Inside a manipulator's control box, four air valves need one common mounting that can be fitted from the front. The box is 286 mm wide and 386 mm high inside, but its door opening is only 234 mm wide. Its back has four M8 screw holes at 200 × 270 mm and a central 50 mm hose hole, both about the box's centre. The valve bodies, width by height, are a filter regulator 70 × 40, a booster 70 × 60, a logic block 56 × 90 and a small regulator 50 × 44 mm. Each is 43 mm deep and held by two M6x50 screws 36 mm apart. The filter's bowl hangs 65 mm below its body. Side ports that face each other need 70 mm between them for fittings. Together the valves weigh about 2.1 kg. Forty boxes are built each year.

The door opening sets the width: 228 mm passes through 234 mm, and 350 mm of height leaves room above and below. I cut the plate by laser from 8 mm aluminium 5052, which needs no paint inside the box.

The thickness comes from the screws. An M6x50 leaves 7 mm beyond a 43 mm valve, so 8 mm of plate takes all of it in thread and no nuts are needed behind.

The valves stand in two columns 140 mm apart. Between filter and booster that leaves exactly the 70 mm for fittings, and the upper pair has more. The filter sits low on the left, with its bowl ending 10 mm above the plate's lower edge. Four 9 mm holes share the box's own M8 screws, and the 50 mm centre hole continues the hose way.

The part in build123d (millimetres):

```python
"""Valve plate."""

from build123d import *

BOX_SCREWS = (200, 270)
BOX_HOLE = 50
VALVE_PLATE = (228, 350, 8)
VALVE_SCREWS = 36
FILTER_AT, BOOSTER_AT, LOGIC_AT, REGULATOR_AT = (-70, -80), (70, -80), (70, 75), (-70, 100)  # 70 or more between facing ports, for their fittings


def corners(w, h):
    return [(x * w / 2, y * h / 2) for x in (-1, 1) for y in (-1, 1)]


VALVE_HOLES = [(x + s * VALVE_SCREWS / 2, y) for x, y in (FILTER_AT, BOOSTER_AT, LOGIC_AT, REGULATOR_AT) for s in (-1, 1)]


def drilled_plate(w, h, t, radius, *holes):
    """A rectangular plate with groups of through holes: (diameter, places)."""
    with BuildPart() as piece:
        with BuildSketch():
            RectangleRounded(w, h, radius)
        extrude(amount=t)
        for d, places in holes:
            with Locations(*places):
                Hole(d / 2)
    return piece.part


result = drilled_plate(*VALVE_PLATE, 8, (9, corners(*BOX_SCREWS)), (6, VALVE_HOLES), (BOX_HOLE, [(0, 0)]))
```
